This is the right rear upright of the stand under a 1.1 m wide laboratory cabinet. With a front upright and two rails it forms a rigid side frame that is never taken apart.

Heights are from the floor. The top rail's upper face is at 630 mm and the foot rail's lower face at 80 mm. Both are S235 tube, 30 mm wide, 40 mm high, 2 mm wall, and arrive with 45° ends.

Two cross rails come off for delivery. They butt on the inner face at 167 and 530 mm, centred 20 mm from the frame's rear. Each has an M10 thread on its axis, for a cap screw with a 16 mm head tightened from outside. Snap-in blanking caps for 20 mm holes then cover the screws.

On an uneven floor two diagonal feet may carry everything: (190 kg x 9.81 + 230 N) / 2 = 1,050 N each. The stand is wiped with 70% ethanol. Make 1,000 a year.

The leg has to close two mitred corners and let two cross rails be bolted on from outside. I saw it from 30 x 40 x 2 mm S235 tube, the same section as the rails, so the walls meet all round each weld. The welded frame is then powder coated.

It is 550 mm long on its rear face and 470 mm on its front face, with both ends at 45°. The mitres leave no open tube end to collect liquid, and the blanking caps close the access holes in the outer wall.

At each cross rail the outer wall has a 20 mm hole and the inner wall an 11 mm hole. The 16 mm screw head passes through the first and bears on the inner wall alone. A screw through both walls would squeeze the hollow tube as it was tightened.

The tube has about 257 mm² of section. At a pair of holes 257 - 2 x (20 + 11) = 195 mm² remains, so the direct stress is 1,050 / 195 = 5.4 MPa.

The part in OpenSCAD (millimetres):

```openscad
// Right rear leg. The origin is at mid-length, 355 mm above the floor;
// +x points outward, +y to the rear and +z up.

$fn = 96;

CLEAR_10 = 11;  // clearance hole
BASE = 630;
TUBE_W = 30;
TUBE_H = 40;
TUBE_WALL = 2;
TUBE_R = 3;
STAND_LOW = 80;
LEG = BASE - STAND_LOW;
RAILS = [167, 530];  // heights of the bolted rails above the floor
ACCESS = 20;
eps = 0.1;

module rectangle_rounded(w, h, r) {
    offset(r = r)
        square([w - 2 * r, h - 2 * r], center = true);
}

module tube(length) {
    linear_extrude(height = length, center = true)
        difference() {
            rectangle_rounded(TUBE_W, TUBE_H, TUBE_R);
            rectangle_rounded(TUBE_W - 2 * TUBE_WALL, TUBE_H - 2 * TUBE_WALL, TUBE_R - TUBE_WALL);
        }
}

// Side outline with 45 degree ends, full length at the +y face
module mitred(length) {
    y = TUBE_H / 2 + eps;
    long = length / 2 + eps;
    short = length / 2 - TUBE_H - eps;
    rotate([90, 0, 90])
        linear_extrude(height = TUBE_W + 2 * eps, center = true)
            polygon([[-y, -short], [y, -long], [y, long], [-y, short]]);
}

// Access hole in the +x wall, clearance hole in the -x wall
module bolt_holes(z) {
    translate([TUBE_W / 2 + eps, 0, z])
        rotate([0, -90, 0])
            cylinder(d = ACCESS, h = 10 + eps);
    translate([-TUBE_W / 2 - eps, 0, z])
        rotate([0, 90, 0])
            cylinder(d = CLEAR_10, h = 8 + eps);
}

difference() {
    intersection() {
        tube(LEG + 2);
        mitred(LEG);
    }
    for (z = RAILS)
        bolt_holes(z - STAND_LOW - LEG / 2);
}
```
